Grippers are bolted to this part at the end of a robot's arm. Its front must offer the ISO 9409-1-125-6-M10 pattern: an 80 H7 recess, six M10 threads and a 10 H7 pin hole on a 125 mm circle. Its back sits on a reducer's output, which has a 50 mm pilot 3 mm high, six M8 threads on a 100 mm circle, 15° from the pin hole's line, and an 8 mm dowel that stands 7 mm proud on the same circle, midway between two threads. Outside that output, which is 116 mm across, the reducer's case stands still 1 mm behind the part. A gauge on the hand reads the zero position from a mark in the rim, 8 mm behind the front and, seen from the front, 90° anticlockwise from the pin hole. The gauge's pin leaves room for a radius of 77 mm. The load tilts the part with 390 N·m, and the drive turns it with up to 1,030 N·m. We need 40 a year, for use in coolant mist.

Two bolt patterns have to share one disc without cutting into each other. Set 15° apart, the M8 counterbores on 100 mm and the M10 threads on 125 mm keep 7 mm of steel between them. The counterbores also stay 3 mm outside the 80 mm recess.

A thickness of 16 mm gives the M10 threads 1.6 diameters, and leaves 7.5 mm under the M8 heads. The threads go right through, so a gripper's screws may reach in 16 mm at most: 1 mm further on, they'd strike the reducer's case. The tilting load pulls at most 4 × 390 / (6 × 0.125) = 2.1 kN on one M10 screw. 42CrMo4 keeps the threads sound through many gripper changes.

The 50 mm recess at the back centres the disc on the reducer. The dowel only clocks it, so it gets a radial slot 2 mm longer than wide, and the two can't fight. The rim is 152 mm across, where the standard shows 160, so grippers centre in the recess. It has a small drilled notch for the gauge. The disc is turned, its holes are milled, and it is blackened.

The model, in FreeCAD:

```python
"""Tool flange. z = 0 is its front, and z rises to its back, which sits on the reducer."""

import math
import FreeCAD as App
import Part
from FreeCAD import Vector

UP, NEAR = Vector(0, 0, 1), Vector(0, -1, 0)
CLEAR = {3: 3.4, 4: 4.5, 5: 5.5, 6: 6.6, 8: 9, 10: 11, 12: 13.5, 14: 15.5, 16: 17.5, 24: 26}  # ISO 273 medium
SINK = {5: (10, 5.5), 6: (11, 6.5), 8: (14, 8.5), 10: (17, 10.5), 12: (20, 13), 14: (23, 20)}  # counterbores: across, deep


def spaced(count, first=0.0):
    return [first + 360 * k / count for k in range(count)]


def circle(d, angles):
    """Points on a bolt circle about the z axis."""
    return [Vector(d / 2 * math.cos(math.radians(a)), d / 2 * math.sin(math.radians(a)), 0) for a in angles]


edge = 0.5  # chamfers
reducer_pilot = 50
carrier_screws = (8, 100, spaced(6, 15))  # thread, circle, angles
dowel_d, dowel_height, dowel_play = 8, 8, 2  # clocks each carrier; its pilot centres it, so the dowel lies in a radial slot, and has this play along it


def dowel_slot(z):
    """The room of the dowel's radial slot, which opens upward at z."""
    r, half = dowel_d / 2, dowel_play / 2
    middle = carrier_screws[1] / 2
    x0, x1 = middle - half, middle + half
    floor = z - dowel_height - 1
    outline = Part.Wire([
        Part.LineSegment(Vector(x0, -r, floor), Vector(x1, -r, floor)).toShape(),
        Part.Arc(Vector(x1, -r, floor), Vector(x1 + r, 0, floor), Vector(x1, r, floor)).toShape(),
        Part.LineSegment(Vector(x1, r, floor), Vector(x0, r, floor)).toShape(),
        Part.Arc(Vector(x0, r, floor), Vector(x0 - r, 0, floor), Vector(x0, -r, floor)).toShape(),
    ])
    slot = Part.Face(outline).extrude(UP * (dowel_height + 1))
    return slot.rotated(Vector(0, 0, 0), UP, sum(carrier_screws[2][:2]) / 2)


def notch(at, into):
    """The room of a drill's mark, 0.5 deep before its 118 degree point."""
    d, depth, point = 4, 0.5, 118
    tip = d / 2 / math.tan(math.radians(point / 2))
    return [Part.makeCylinder(d / 2, depth, at, into), Part.makeCone(d / 2, 0, tip, at + into * depth, into)]


tool_flange_t = 16
tool_flange_d = 152
tool_circle, tool_pilot = 125, 80
tool_pin_d = 10  # the pilot centres the gripper, and a sword pin only clocks it

# (radius, z) outline, with its outer corners chamfered
outer, front, bore, back = tool_flange_d / 2, tool_pilot / 2, 30 / 2, reducer_pilot / 2
outline = [
    (outer - edge, 0), (outer, edge),
    (outer, tool_flange_t - edge), (outer - edge, tool_flange_t),
    (back + edge, tool_flange_t), (back, tool_flange_t - edge),
    (back, 12),
    (bore + edge, 12), (bore, 12 - edge),
    (bore, 6 + edge), (bore + edge, 6),
    (front, 6),
    (front, edge), (front + edge, 0),
]
profile = Part.makePolygon([Vector(r, 0, z) for r, z in outline + outline[:1]])
flange = Part.Face(profile).revolve(Vector(0, 0, 0), UP, 360)

cutters = []
thread, screw_circle, screw_angles = carrier_screws
sink_d, sink_depth = SINK[thread]
for p in circle(screw_circle, screw_angles):
    cutters.append(Part.makeCylinder(CLEAR[thread] / 2, tool_flange_t, p))
    cutters.append(Part.makeCylinder(sink_d / 2, sink_depth, p))
for p in circle(tool_circle, spaced(6, 30)):
    cutters.append(Part.makeCylinder(10 / 2, tool_flange_t, p))
for p in circle(tool_circle, [180]):
    cutters.append(Part.makeCylinder(tool_pin_d / 2, tool_flange_t, p))
cutters.append(dowel_slot(tool_flange_t))
cutters += notch(Vector(0, tool_flange_d / 2, tool_flange_t / 2), NEAR)

result = flange.cut(cutters)
Part.show(result)
```
